Wanted: the rear handle of a bench plane, by which the user pushes forward with 150 N, about 50 mm above its base.

It stands on a flat iron pad, 22 mm wide and 89 mm long. The datum is the pad's top at its front edge. An M6 rod rises from the pad 73 mm behind the datum and leans forward 25 degrees from upright. A brass nut on it, 11 mm in diameter and 16 mm long, seats 79 mm along the rod and pulls with about 1,000 N. A pan-head screw, M5 × 20 with a 9.5 mm head, goes into the pad 11 mm behind the datum and stops the handle from turning; the thread is 8.5 mm deep.

Keep clear of a 28 mm adjusting wheel just ahead of the pad, centred 26 mm up, with finger room behind it. A lever tab overhead comes down to 96 mm at 25 mm behind the datum and rises rearward at 45 degrees. The handle is gripped for hours. 20,000 a year.

The push tips the handle about its front edge: 150 × 50 / 66 is about 115 N in the rod, far below the nut's 1,000 N, so the foot stays down.

I shape the grip around the leaning rod, with a foot that runs forward over the pad to take the screw. At the wheel's height the grip's front stands 40 mm behind the datum, which leaves finger room. A horn at the top rear keeps the hand from riding up, and the top stays under the lever tab.

The handle is 24 mm thick. Round the nut's 11.5 mm bore that leaves 6.25 mm of wood on each side. The edges down the front and back have one 10 mm radius, comfortable in the hand and cut by one router bit from both sides.

The screw's seat is 13 mm above the pad, so 7 mm of the 20 mm screw enters the iron.

It is acacia, routed from a planed board and lacquered. The rod's hole is 7 mm and starts 25 degrees off square, so it is drilled in a jig.

CAD program (FreeCAD, mm):

```python
"""Tote, the rear handle. The datum, the pad's top at its front edge, lies at y = 105, z = 14; forward is -y."""

import math

import FreeCAD as App
import Part
from FreeCAD import Vector

PAD_FRONT = 105
PAD_BACK = 194
PAD_Z = 14
TOTE_T, TOTE_R = 24, 10
TOTE_TOP = [(110, 88), (150, 105), (195, 119)]
TOTE_SIDE = [(PAD_FRONT, 4, 0), (PAD_FRONT, 28.5, 11), (153, 28.5, 14), (110, 124, 0), (184, 135, 0),
             (181, 107, 11), (157, 93, 13), (PAD_BACK, 32, 40), (PAD_BACK, 4, 0)]
TOE_SCREW_Y, TOE_SEAT_Z, TOE_SEAT_D, TOE_HOLE = 116, 27, 10, 5.5
BARREL_BORE = 11.5
TOTE_ROD_L = 95
ROD_IN = 8
ROD_HOLE = 7
ROD_Y = 178
ROD_LEAN = 25
ROD_FOOT = Vector(0, ROD_Y, PAD_Z)
ROD_AXIS = Vector(0, -math.sin(math.radians(ROD_LEAN)), math.cos(math.radians(ROD_LEAN)))
TOTE_SEAT = TOTE_ROD_L - 2 * ROD_IN


def outline(corners):
    """Closed polygon of (x, y, radius) corners; the first corner is sharp."""
    first = Vector(*corners[0][:2])
    last = first
    edges = []
    for before, (x, y, radius), after in zip(corners, corners[1:], corners[2:] + corners[:1]):
        corner = Vector(x, y)
        if radius == 0:
            edges.append(Part.LineSegment(last, corner).toShape())
            last = corner
            continue
        back = (Vector(*before[:2]) - corner).normalize()
        ahead = (Vector(*after[:2]) - corner).normalize()
        half = back.getAngle(ahead) / 2
        reach = radius / math.tan(half)
        start, end = corner + back * reach, corner + ahead * reach
        middle = corner + (back + ahead).normalize() * (radius / math.sin(half) - radius)
        edges.append(Part.LineSegment(last, start).toShape())
        edges.append(Part.Arc(start, middle, end).toShape())
        last = end
    edges.append(Part.LineSegment(last, first).toShape())
    return Part.Face(Part.Wire(edges))


side = outline(TOTE_SIDE)
side.Placement = App.Placement(Vector(-TOTE_T / 2, 0, 0), App.Rotation(Vector(1, 1, 1), 120))  # x, y to y, z
tote = side.extrude(Vector(TOTE_T, 0, 0))
grip_edges = [e for e in tote.Edges if e.BoundBox.XLength < 1 and 5 < e.CenterOfMass.z < 125]
tote = tote.makeFillet(TOTE_R, grip_edges)  # front and back of the grip

# foot and horn
top = [Vector(-TOTE_T, y, z) for y, z in TOTE_TOP]
rest = Part.makePolygon([
    top[-1],
    Vector(-TOTE_T, PAD_BACK + 5, TOTE_TOP[-1][1]),
    Vector(-TOTE_T, PAD_BACK + 5, PAD_Z),
    Vector(-TOTE_T, PAD_FRONT - 5, PAD_Z),
    Vector(-TOTE_T, PAD_FRONT - 5, TOTE_TOP[0][1]),
    top[0],
])
tote_outline = Part.Face(Part.Wire([Part.Arc(*top).toShape()] + rest.Edges)).extrude(Vector(2 * TOTE_T, 0, 0))
tote = tote.common(tote_outline)

rod_hole = Part.makeCylinder(ROD_HOLE / 2, 4 * TOTE_ROD_L, ROD_FOOT - ROD_AXIS * (2 * TOTE_ROD_L), ROD_AXIS)
barrel_bore = Part.makeCylinder(BARREL_BORE / 2, 30, ROD_FOOT + ROD_AXIS * TOTE_SEAT, ROD_AXIS)
tote = tote.cut(rod_hole).cut(barrel_bore)

toe_hole = Part.makeCylinder(TOE_HOLE / 2, TOE_SEAT_Z, Vector(0, TOE_SCREW_Y, 0))
toe_seat = Part.makeCylinder(TOE_SEAT_D / 2, 5, Vector(0, TOE_SCREW_Y, TOE_SEAT_Z))
tote = tote.cut(toe_hole).cut(toe_seat)

result = tote.removeSplitter()
Part.show(result)
```
